Please design the nut that draws an alignment pyramid down on the aluminium knee head of a prosthetic leg. Take the nut's seat as zero and measure away from the pyramid.

The pyramid's stud is M12 × 1.25, comes through a 12.1 mm hole and ends at 8 mm. The nut sits at the bottom of a round well of 17.5 mm diameter, and a shaft crosses that well at 28 mm. A tool can only come in along the axis, before the shaft is fitted.

A hard step tips the pyramid with 261 N m about the edge of its 40 mm base. Tightening torque is 70 N m. Rain and sweat can reach the nut. We need 2000 a year.

Tipping about the base's edge asks for 261 / 0.020 = 13 kN of clamping. At 70 N m an M12 thread gives about 70 / (0.2 × 0.012) = 29 kN, so the joint holds with a factor of two.

No socket fits round a nut in a 17.5 mm well, so the nut is a 17 mm sleeve with a hexagon inside. A 12.1 mm hexagon takes a standard 12 mm key and is wider than the thread, so it can be broached 5.5 mm deep from the open end. It leaves 1.5 mm of wall at its corners. The thread takes the other 8 mm, exactly what the stud offers, for a length of 13.5 mm.

The seat ring has about 91 mm², so the aluminium sees 320 MPa; I use the full width that the well allows. 42CrMo4 suits the thin corners under the key. The nut is turned, tapped, broached and nickel-plated.

The part in build123d (millimetres):

```python
"""Pyramid nut."""

from build123d import *

LEAD = 0.4  # lead-in chamfer
STUD_D = 12
NUT_D = 17
NUT_L = 13.5
NUT_KEY = 12.1
NUT_KEY_DEPTH = 5.5


def outline(corners, plane=Plane.XZ):
    with BuildSketch(plane) as sketch:
        with BuildLine():
            for a, b in zip(corners, [*corners[1:], corners[0]]):
                RadiusArc(a[:2], b[:2], b[2]) if len(b) > 2 else Line(a[:2], b)
        make_face()
    return sketch.sketch


def ring_outline(bore, d, length, edge=0):
    outside = [(d / 2 - edge, length), (d / 2, length - edge), (d / 2, edge), (d / 2 - edge, 0)] if edge else [(d / 2, length), (d / 2, 0)]
    return [(bore / 2, 0), (bore / 2, length), *outside]


PYRAMID_NUT = ring_outline(STUD_D, NUT_D, NUT_L, LEAD)

with BuildPart() as nut:
    revolve(outline(PYRAMID_NUT), Axis.Z)
    with BuildSketch(Plane.XY.offset(NUT_L)):
        RegularPolygon(NUT_KEY / 2, 6, major_radius=False)
    extrude(amount=-NUT_KEY_DEPTH, mode=Mode.SUBTRACT)

result = nut.part
```
